Please design the female contact for one pole of a trailer socket: 15 A at 12 V, wire at the back, plug pin at the front.

Take the housing's shoulder as zero. Behind it runs a 4.9 mm bore, 12.1 mm long, then an open cradle to 17.8 mm. Ahead is a recess at least 5.84 mm wide and 10.7 mm long. The contact goes in from the front and must stand 15 N either way.

The plug's pin is 3.8 mm and ends about 9 mm inside the contact. A separate spring cage grips it: its band is 4 mm long and 4.93 mm over the corners, squeezes to 4.7 mm for fitting, and has fingers reaching 3.2 mm ahead of the band.

The wire is 0.5 to 2.5 mm2, stripped, and held by an M2.5 x 0.45 screw from above, with a 3.6 mm head and a 1.9 x 0.7 mm dog point. Ambient is -30 to 80 °C, with damp. Quantity: 350,000 a year.

At 350,000 a year, a round part turned from free-cutting brass bar is the natural route. Nickel plating protects it from damp.

The barrel is 5 mm, a 0.1 mm press in the bore. The socket is 5.8 mm, and the step between them lands on the housing's shoulder and takes the push.

The front bore is 4.7 mm and 10 mm deep, which leaves room past the pin's end. Deep inside it, a chamber 4.9 mm wide and 4.2 mm long lets the cage's band spring out and stay. The thinnest section that carries current is the neck at the step, where 0.42 mm is left between the step's inner corner and the bottom of the front bore: 6.3 mm², so 15 A gives 2.4 A/mm².

At the back a 2.6 mm bore, 7 mm deep, takes the wire. The screw hole sits 2.3 mm from the end, so the head clears the housing by 0.6 mm. The hole ends in a flat spotted 0.05 mm into the bore's floor, where the dog point can bottom and hold a thin wire. Chamfers lead in wire end and pin.

The model, in CadQuery:

```python
"""Contact. Wire end at z = 0, screw hole toward -y; a chamber deep in the socket takes the spring's band."""

import cadquery as cq

BARREL_D = 5
WIRE_D = 2.6
SCREW_AT = 2.3
CONTACT_L = 27.2
BARREL_L = 16.8
SOCKET_D = 5.8
WIRE_L = 7
ENTRY_D, PIN_DEEP, CAGE_D, CAGE_DEEP, CHAMBER_L = 4.7, 10, 4.9, 9.5, 4.2
SCREW_D = 2.5
SCREW_P = 0.45
TIP_L = 0.7
SPOT = 0.05
POINT = 0.3


def screw_hole(bore):
    """A terminal's cross hole from -y; its flat bottom just cuts the floor of the wire's bore."""
    r, core, floor = SCREW_D / 2, (SCREW_D - SCREW_P) / 2, bore / 2 + SPOT
    return (
        cq.Workplane("XY", origin=(0, 0, SCREW_AT))
        .polyline([(0, -BARREL_D), (r, -BARREL_D), (r, floor - TIP_L), (core, floor - TIP_L), (core, floor), (0, floor)])
        .close()
        .revolve(360, (0, 0), (0, 1))
    )


wire, barrel, socket, entry = (d / 2 for d in (WIRE_D, BARREL_D, SOCKET_D, ENTRY_D))
floor = CONTACT_L - PIN_DEEP

contact = (
    cq.Workplane("XZ")
    .polyline([
        (0, WIRE_L + POINT * WIRE_D), (wire, WIRE_L), (wire, 0), (barrel - 0.3, 0), (barrel, 0.3),
        (barrel, BARREL_L), (socket, BARREL_L), (socket, CONTACT_L), (entry + 0.3, CONTACT_L),
        (entry, CONTACT_L - 0.3), (entry, floor), (0, floor - POINT * ENTRY_D),
    ])
    .close()
    .revolve(360, (0, 0), (0, 1))
)
chamber = cq.Workplane("XY", origin=(0, 0, CONTACT_L - CAGE_DEEP)).circle(CAGE_D / 2).extrude(CHAMBER_L)

result = contact.cut(chamber).cut(screw_hole(WIRE_D))
```
